We need the pin on which a drone's folding arm turns. Measure from the arm's middle plane. On each side the arm has a cheek from 10.5 to 14.5 mm with a 6.1 mm bore, and outside it a fixed bracket from 14.7 to 20.7 mm with a 6.0 mm bore. Bracket and paint tolerances can move the outer faces by a few tenths.

At full thrust the arm pulls on the pin with 500 N, shared by the two cheeks. It folds by hand, a few times a day, outdoors.

A workshop must be able to take the pin out with hand tools. It leaves along its own axis through an 8.2 mm square window on one side; on the other side there is about 14 mm of room beyond the bracket, reached from outside. We build 3,000 drones a year with six arms each, so 18,000 pins.

Each cheek loads the pin with 250 N, 5.2 mm from the middle of its bracket. On a 5.92 mm shank that is 250 x 5.2 / 20.4 = 64 MPa. A 4 mm pin would see about 220 MPa, near the yield of soft 304, so I keep the full 6 mm bore and allow 0.08 mm of play.

Stainless steel 304 needs no coating that would wear off in the bore. At 18,000 a year the pin is headed from wire in one blow, and the groove is rolled.

The head is 7.5 mm across, so it passes the 8.2 mm window, and 1.6 mm thick. At the other end a 5 mm groove takes a standard E-clip, which comes off with pliers. The groove starts 41.8 mm from the head, against 41.4 mm over the brackets: 0.4 mm of end play for their scatter. A 0.5 mm chamfer leads the tip through four bores in a row.

CAD program (FreeCAD, mm):

```python
"""Hinge pin."""

import FreeCAD as App
import Part
from FreeCAD import Vector

MOUTH = 0.5
PIN_D = 6
PIN_PLAY = 0.08
PIN_GROOVE = 5
PIN_END = 2.4
PIN_HEAD_D, PIN_HEAD_T = 7.5, 1.6
PIN_FLOAT = 0.4  # end play between the clip and the bracket: it takes the scatter of the pin, both brackets, their pegs and their paint
BRACKET_T = 6
ROOT_HALF = 14.5
BRACKET_Y = ROOT_HALF + 0.2 + BRACKET_T / 2
PIN_HALF = BRACKET_Y + BRACKET_T / 2
PIN_CLIP_Y = PIN_HALF + PIN_FLOAT
GROOVE_W = 0.75


def hinge_pin_profile():
    """Without its groove."""
    r, end, head, top = (PIN_D - PIN_PLAY) / 2, -PIN_CLIP_Y - PIN_END, PIN_HEAD_D / 2, PIN_HALF + PIN_HEAD_T
    return [(0, end), (r - MOUTH, end), (r, end + MOUTH), (r, PIN_HALF), (head, PIN_HALF), (head, top - MOUTH), (head - MOUTH, top), (0, top)]


points = [Vector(x, 0, z) for x, z in hinge_pin_profile()]
profile = Part.Face(Part.makePolygon(points + points[:1]))
pin = profile.revolve(Vector(0, 0, 0), Vector(0, 0, 1), 360)

groove_base = Vector(0, 0, -PIN_CLIP_Y - GROOVE_W)
groove = Part.makeCylinder(PIN_D, GROOVE_W, groove_base).cut(Part.makeCylinder(PIN_GROOVE / 2, GROOVE_W, groove_base))

result = pin.cut(groove)
Part.show(result)
```
